- A fixed rail inside a tiller's gearbox; the gear-shifting fork slides along it and has to stop positively at five places.
- Held between two case walls of 3 mm sheet whose inner faces are 102 mm apart. Each has a 10.1 mm hole, and there is room outside for an M10 flange nut 10 mm high.
- The fork has a 14 mm bore and carries a sprung 6.5 mm ball that presses square on the rail.
- Ball positions, from the left wall's inner face: 10, 21.5, 45, 59.2 and 73.4 mm.
- The hand puts about 200 N along the fork. The ball must ride out of each stop under that push.
- Grease all round, no access after assembly.
- Yearly need: 6,000.

The rail does two jobs: it guides the fork, and it spaces and ties the case walls. The middle is 13.94 mm across and 102 mm long, a sliding fit in the fork. Each end steps down to an M10 thread 16 mm long, which passes the 3 mm wall and takes the nut. The walls are clamped against the shoulders.

Five grooves are turned right round, so the rail needs no angular setting. Each is 4.6 mm wide and 1.3 mm deep, with 45 degree flanks. The ball rests at the top of the flanks, clear of the bottom, so it centres the fork without play and climbs out when pushed.

A hard ball crossing the same edges at every shift would wear soft steel. The rail is therefore 16MnCr5, case-hardened 0.6 mm deep along the slide and then ground. The threads stay soft, so they do not turn brittle. Everything is turned on 9/16 inch bar, which leaves little to remove along the slide.

The model, in FreeCAD:

```python
"""Shift rail, along z from the tip of its left thread; the left wall's inner face is at z = 16."""

import FreeCAD as App
import Part
from FreeCAD import Vector

SHIFTS = (-28.4, -14.2, 0, 23.5, 35)  # the fork's way to the left from its place for tilling: cultivate, forward, till, neutral, reverse
HEAD_Y = 51
THREAD_L = 16
RAIL_D = 14
FORK_Y = SHIFTS[-1] - HEAD_Y
DETENT_Z = 10
DETENTS = [HEAD_Y + THREAD_L + FORK_Y + DETENT_Z - s for s in SHIFTS]
DETENT_W = 4.6
DETENT_DEPTH = 1.3


def stepped(steps, chamfer=0.8):
    """A shaft's outside from z = 0 up: (diameter, length) for each step, with both ends chamfered."""
    points, z = [], 0
    for d, length in steps:
        points += [(d / 2, z), (d / 2, z + length)]
        z += length
    r0, r1 = points[0][0], points[-1][0]
    return [(r0 - chamfer, 0), (r0, chamfer), *points[1:-1], (r1, z - chamfer), (r1 - chamfer, z)]


steps = [(10, THREAD_L), (RAIL_D - 0.06, 2 * HEAD_Y), (10, THREAD_L)]
outside, r = stepped(steps, 1), steps[1][0] / 2
length = outside[-1][1]
vees = []
for z in sorted(DETENTS):
    vees += [
        (r, z - DETENT_W / 2),
        (r - DETENT_DEPTH, z - DETENT_W / 2 + DETENT_DEPTH),
        (r - DETENT_DEPTH, z + DETENT_W / 2 - DETENT_DEPTH),
        (r, z + DETENT_W / 2),
    ]

points = [*outside[:4], *vees, *outside[4:], (0, length), (0, 0), outside[0]]
profile = Part.Face(Part.makePolygon([Vector(x, 0, z) for x, z in points]))
rail = profile.revolve(Vector(0, 0, 0), Vector(0, 0, 1), 360)

result = rail
Part.show(result)
```
